The mouth of a vacuum oven's chamber needs a rim that holds a silicone door gasket and takes the load of the glass door pane.

- Behind it, a stainless tube is welded on gas-tight: 203 mm square inside, 5 mm corner radii, 5 mm walls.
- The gasket lies on the front face from 1 to 12 mm outside the mouth. Its foot is centred 6 mm outside the mouth and 4 mm deep. Along each side it is 6.6 mm wide at the face and 8.6 mm at its base; round the corners it is a plain 6.6 mm.
- Users press the gasket in by thumb from the front; opening the door must not pull it out.
- The gasket's lip is squeezed only 1 mm, so the face must be flat.
- The pane presses with up to 0.1013 × 227² = 5.2 kN.
- A painted panel with a 233 mm square opening surrounds the rim, which reaches 150 °C and must not touch it.
- Volume: 500 a year.

Welding a rim to a tube pulls it out of flat, and a few tenths would use up much of the lip's 1 mm squeeze. So the 304 blank is laser cut with stock on its face, welded to the tube, and only then faced and grooved in one set-up.

The finished flange is 9 mm thick. Under the 4 mm groove 5 mm remains, as much as the tube's wall. At 229 mm square it reaches 1 mm past the gasket and stays 2 mm clear of the painted panel.

The groove is a dovetail, 6.2 mm wide at the face and 8.2 mm at the floor. It pinches the gasket's foot by 0.4 mm, and its undercut keeps the foot in when the glass pulls away. Round the corners the groove is plain. There the dovetail cutter can drop in, and it then undercuts the four straight sides.

The model, in CadQuery:

```python
"""Chamber flange."""

from math import radians, tan
import cadquery as cq

ROOM = 203
ROOM_R = 5
FLANGE = 229
FLANGE_T = 9
GROOVE_AT, GROOVE_W, GROOVE_DEPTH, GROOVE_ANGLE = 6, 6.2, 4, 76  # the gasket's dovetail, from the chamber's wall
UNDERCUT, DOVETAIL_L = GROOVE_DEPTH / tan(radians(GROOVE_ANGLE)), ROOM - 2 * ROOM_R


def mouth(outer, inner, z0, z1):
    """A square frame whose corners are concentric with the chamber's."""
    section = cq.Workplane("XY", origin=(0, 0, z0))
    plate = section.rect(outer, outer).extrude(z1 - z0).edges("|Z").fillet(ROOM_R + (outer - ROOM) / 2)
    opening = section.rect(inner, inner).extrude(z1 - z0).edges("|Z").fillet(ROOM_R + (inner - ROOM) / 2)
    return plate.cut(opening)


def dovetail(body, width, length):
    """Undercut along the four sides of the mouth, and plain round its corners, where the cutter enters."""
    body = body.cut(mouth(ROOM + 2 * GROOVE_AT + width, ROOM + 2 * GROOVE_AT - width, -GROOVE_DEPTH, 0))
    side = (
        cq.Workplane("XZ", origin=(ROOM / 2 + GROOVE_AT, 0, 0))
        .polyline([
            (-width / 2 - UNDERCUT, -GROOVE_DEPTH),
            (width / 2 + UNDERCUT, -GROOVE_DEPTH),
            (width / 2, 0),
            (-width / 2, 0),
        ])
        .close()
        .extrude(length / 2, both=True)
    )
    for i in range(4):
        body = body.cut(side.rotate((0, 0, 0), (0, 0, 1), 90 * i))
    return body


flange = mouth(FLANGE, ROOM, -FLANGE_T, 0)
flange = dovetail(flange, GROOVE_W, DOVETAIL_L)

result = flange
```
